This plate caps a mill's carriage and hangs the vertical drive from it. Positions are rearward and left from the screw's axis, in mm.

On top: NEMA 23 motor, pilot 38.1, M5 on 47.14 square; clamps for 16 mm shafts passing at (0, ±46), M5 20 ahead and behind.

Below: a coupling housing, spigot 33.97 x 7, M4 on 30 along by 37 across; the carriage plate's top edge, 25 to 33.5 behind the axis (from 24 over the middle 52) and 138 wide, with M5 threads at ±35 and ±56 and 4 mm dowels at ±20, all at 29.3, dowel spacing loose by 0.5.

A home switch mounts on the left edge, which must lie 69 out; M3 screws at −13.5 and −24.5. A stall pulls up to 1,700 N along the screw. Dry dust, 120 a year.

The plate is a short bracket: 1,700 N acts 25 mm ahead of the carriage's edge. At 12 mm thick, with about 130 mm of metal left beside the motor's threads, the stress is 42.5 N m / 3,120 mm³ = 14 MPa. The thickness has other uses too. It takes a 2 mm recess for the motor's pilot with 10 mm of bore below for the 7 mm spigot, and leaves metal round the switch's M3 threads in the edge.

Since bores, edge threads and dowel seats all have to agree, it is milled to 65 x 138 mm from a larger sawn block of 6061. The pilot recess and the spigot's bore are in line. The housing's screws are counterbored, because the motor's flange covers them. The shafts pass through 16.5 mm holes and are held by their clamps. One dowel enters a reamed hole and the other a slot.

The part in build123d (millimetres):

```python
"""Z motor plate."""

from collections import namedtuple
from build123d import *

PLATE = 9.53  # 3/8 inch aluminium plate
LEAD_IN, EDGE_BREAK = 0.5, 0.3
CLEAR = {3: 3.4, 4: 4.5, 5: 5.5, 6: 6.6, 8: 9}
PITCH = {3: 0.5, 4: 0.7, 5: 0.8, 6: 1, 8: 1.25}
CORE = {3: 2.5, 4: 3.3, 5: 4.2, 6: 5, 8: 6.8}
SINK = {4: (8, 4.4), 5: (9.5, 5.4)}  # counterbores for cap screws: diameter, depth
CONE = {4: 9.2, 6: 13.7}  # countersinks for ISO 10642 heads
DOWEL_D = 4
DOWEL_HOLE = 7
DOWEL_SLOT = 5  # length of the slot, 4 H7 wide, for the second dowel of a pair
SHAFT_D = 16
RAIL_H = 25
BLOCK_H = 20
CLAMP_PITCH = 40
RAIL_SEAT = 1
MOTOR_PITCH = 47.14
MOTOR_PILOT = 38.1
FLOAT_SPIGOT = (34, 8)
X_SHAFT_X = 30
CARRIAGE_BACK = X_SHAFT_X - BLOCK_H
CARRIAGE_W = 138
CARRIAGE_EDGE, Z_STANDOFF = PLATE - RAIL_SEAT, RAIL_H - RAIL_SEAT  # the plate under the rails; from its middle face to the screw
Z_SHAFT_X, Z_SHAFT_SPAN = CARRIAGE_BACK - PLATE - Z_STANDOFF, 92
TOP_PLATE_D, TOP_PLATE_T, TOP_PLATE_SCREWS, TOP_PLATE_DOWELS = 65, 12, (-56, -35, 35, 56), (-20, 20)
Z_BELL_PITCH = (37, 30)
SWITCH_HOLES = (23, 34)
Z_SWITCH_X = -14
HIGH = (Align.CENTER, Align.CENTER, Align.MAX)
WAY = {"+X": (1, 0, 0), "-X": (-1, 0, 0), "+Y": (0, 1, 0), "-Y": (0, -1, 0), "+Z": (0, 0, 1), "-Z": (0, 0, -1)}
Holes = namedtuple("Holes", "name kind size side mouths depth through along", defaults=[None])


def grid(dx, dy, x=0, y=0):
    """The corners of a rectangle about (x, y); two points if one side is 0."""
    return list(dict.fromkeys((x + i * dx / 2, y + j * dy / 2) for i, j in ((-1, -1), (1, -1), (1, 1), (-1, 1))))


def rectangle(x0, x1, y0, y1, r=0):
    return [(x0, y0, r), (x1, y0, r), (x1, y1, r), (x0, y1, r)]


def holes(name, kind, size, side, level, points, depth, through=True):
    """Holes in the face that looks toward side and lies at level; points give the other two coordinates."""
    k = "XYZ".index(side[1])
    return Holes(name, kind, size, side, [(*p[:k], level, *p[k:]) for p in points], depth, through)


def plate_holes(name, kind, size, points, thickness=PLATE):
    return holes(name, kind, size, "+Z", thickness, points, thickness)


def dowel_holes(side, level, points):
    return holes("dowels", "dowel", DOWEL_D, side, level, points, DOWEL_HOLE, False)


def dowel_seats(side, level, pairs):
    """A hole takes the first dowel of each pair, and a slot that points at it the second, so that their distance may scatter."""
    rows = [dowel_holes(side, level, [first for first, _ in pairs])]
    for k, along in enumerate(("+X", "+Y")):
        if points := [second for first, second in pairs if second[k] != first[k]]:
            rows.append(holes("dowel slots", "slot", DOWEL_D, side, level, points, DOWEL_HOLE, False)._replace(along=along))
    return rows


def outline(corners):
    """A sketch from corners (x, y) or (x, y, radius), counter-clockwise."""
    with BuildSketch() as sketch:
        Polygon(*[c[:2] for c in corners], align=None)
        for x, y, *radius in corners:
            if radius and radius[0]:
                fillet(sketch.vertices().sort_by_distance((x, y, 0))[0], radius[0])
    return sketch.sketch


def prism(sketch, z0, z1, mode=Mode.ADD):
    extrude(Pos(0, 0, z0) * sketch, amount=z1 - z0, dir=(0, 0, 1), mode=mode)


def dowel_slot(width, depth):
    """The room of a slot along X, under z = 0, with its lead-in."""
    with BuildPart() as room:
        with BuildSketch(Plane.XY.offset(-EDGE_BREAK)) as section:
            SlotOverall(DOWEL_SLOT, width)
        extrude(amount=EDGE_BREAK - depth)
        extrude(section.sketch, amount=EDGE_BREAK, taper=-45)
    return room.part


def bore(table):
    """Cuts a table of holes in the piece that is being built."""
    for h in table:
        if h.kind == "slot":
            room = dowel_slot(h.size, h.depth)
            with Locations(*[Plane(mouth, WAY[h.along], WAY[h.side]) for mouth in h.mouths]):
                add(room, mode=Mode.SUBTRACT)
            continue
        with Locations(*[Plane(mouth, z_dir=WAY[h.side]) for mouth in h.mouths]):
            r = (CLEAR[h.size] if h.kind in ("sink", "cone") else h.size) / 2
            Cylinder(r, h.depth, align=HIGH, mode=Mode.SUBTRACT)
            if h.kind == "sink":
                Cylinder(SINK[h.size][0] / 2, SINK[h.size][1], align=HIGH, mode=Mode.SUBTRACT)
            if h.kind in ("seat", "dowel", "cone"):
                bevel = CONE[h.size] / 2 - r if h.kind == "cone" else LEAD_IN if h.kind == "seat" else EDGE_BREAK
                Cone(r, r + bevel, bevel, align=HIGH, mode=Mode.SUBTRACT)
            if h.kind != "tap" and h.size <= DOWEL_D and not h.through:  # the drill's point
                with Locations((0, 0, -h.depth)):
                    Cone(0, r, 0.6 * r, align=HIGH, mode=Mode.SUBTRACT)
            if h.kind == "tap" and not h.through:
                Cylinder(CORE[h.size] / 2, h.depth + 2 * PITCH[h.size], align=HIGH, mode=Mode.SUBTRACT)


MOTOR_SCREWS = grid(MOTOR_PITCH, MOTOR_PITCH)


def motor_mount(screws, bell_screws, thickness=PLATE):
    """The face for a NEMA 23 motor: its pilot, bored in line with the bell housing's seat, and four M5."""
    return [plate_holes("bell housing", "seat", FLOAT_SPIGOT[0], [(0, 0)], thickness),
            holes("motor pilot", "seat", MOTOR_PILOT + 0.05, "+Z", thickness, [(0, 0)], 2, False),
            plate_holes("bell housing screws", "sink", 4, bell_screws, thickness),
            plate_holes("motor screws", "tap", 5, screws, thickness)]


TOP_OUTLINE = rectangle(Z_STANDOFF + PLATE - TOP_PLATE_D, Z_STANDOFF + PLATE, -CARRIAGE_W / 2, CARRIAGE_W / 2, 2)
TOP_SCREWS, TOP_DOWELS = ([(RAIL_H + CARRIAGE_EDGE / 2, y) for y in ys] for ys in (TOP_PLATE_SCREWS, TOP_PLATE_DOWELS))
TOP_HOLES = motor_mount(MOTOR_SCREWS, grid(*Z_BELL_PITCH[::-1]), TOP_PLATE_T) + [
    plate_holes("shafts", "drill", SHAFT_D + 0.5, grid(0, Z_SHAFT_SPAN), TOP_PLATE_T),
    plate_holes("carriage screws", "drill", CLEAR[5], TOP_SCREWS, TOP_PLATE_T),
    *dowel_seats("-Z", 0, [TOP_DOWELS]),
    plate_holes("clamp screws", "tap", 5, grid(CLAMP_PITCH, Z_SHAFT_SPAN), TOP_PLATE_T),
    holes("home switch", "tap", 3, "+Y", CARRIAGE_W / 2, [(Z_SWITCH_X - Z_SHAFT_X - d, TOP_PLATE_T / 2) for d in SWITCH_HOLES], 6.5, False)]
corners = TOP_OUTLINE
thickness = TOP_PLATE_T
table = TOP_HOLES
windows = ()
rim = 0

with BuildPart() as piece:
    prism(outline(corners), 0, thickness)
    if rim:
        chamfer(piece.edges().filter_by(Plane.XY), rim)
    for opening in windows:
        prism(outline(opening), 0, thickness, Mode.SUBTRACT)
    bore(table)

result = piece.part
```
